A lunar lander's steered antenna needs one bracket a year to join its flat array to the turning spindle. The spindle's end face is 50 mm in diameter, with four M4 threads on a 38 mm circle, the first 45 degrees from the way the array faces. Taking that face and the spindle's axis as datum, the array's back stands parallel to the axis and 50 mm from it. Four M4 threads in the array lie 20 and 45 mm beyond the face, 15 mm either side of the middle. The array weighs 0.3 kg, is 10 mm thick, and turns 90 degrees each way. Launch brings 6 g, and the bracket works in vacuum.

Two flat faces at right angles call for one bend, so this is a laser-cut strip of 5052-H32 folded once. That alloy bends without cracking at the 4 mm inside radius.

The strip is 50 mm wide, the same as the spindle, and 3 mm thick. At 6 g the array pulls with 18 N about 55 mm from the axis. That is 1 N m on a section modulus of 75 mm³, or 13 MPa, which leaves room for vibration.

The base runs from the spindle's edge out to the array, and the upright is 55 mm high, 10 mm past the last screws. The nearest array screws sit 20 mm up, so their heads clear the bend by more than 9 mm. All eight holes are 4.5 mm and leave a little room for setting the array square.

CAD program (CadQuery, mm):

```python
"""Array bracket."""

import cadquery as cq

CLEAR = {3: 3.4, 4: 4.5, 5: 5.5, 6: 6.6, 8: 9, 10: 10.5, 12: 13.5}
GIMBAL_D = 50
SPINDLE_PCD = 38
YOKE_T = 3
ARRAY_OUT = 50
ARRAY_SCREWS = [(x, y) for x in (20, 45) for y in (-15, 15)]
BEND_R = 4
HEIGHT = 55

part = (
    cq.Workplane("YZ")
    .polyline([
        (-GIMBAL_D / 2, 0),
        (ARRAY_OUT, 0),
        (ARRAY_OUT, HEIGHT),
        (ARRAY_OUT - YOKE_T, HEIGHT),
        (ARRAY_OUT - YOKE_T, YOKE_T),
        (-GIMBAL_D / 2, YOKE_T),
    ])
    .close()
    .extrude(GIMBAL_D / 2, both=True)
)

# The bend, inside and outside
part = part.edges(cq.selectors.NearestToPointSelector((0, ARRAY_OUT - YOKE_T, YOKE_T))).fillet(BEND_R)
part = part.edges(cq.selectors.NearestToPointSelector((0, ARRAY_OUT, 0))).fillet(BEND_R + YOKE_T)

# Spindle holes
part = (
    part.copyWorkplane(cq.Workplane("XY"))
    .polarArray(SPINDLE_PCD / 2, 45, 360, 4)
    .circle(CLEAR[4] / 2)
    .cutBlind(YOKE_T)
)

# Array screw holes
part = (
    part.copyWorkplane(cq.Workplane("XZ", origin=(0, ARRAY_OUT, 0)))
    .pushPoints([(y, x) for x, y in ARRAY_SCREWS])
    .circle(CLEAR[4] / 2)
    .cutBlind(YOKE_T)
)

result = part
```
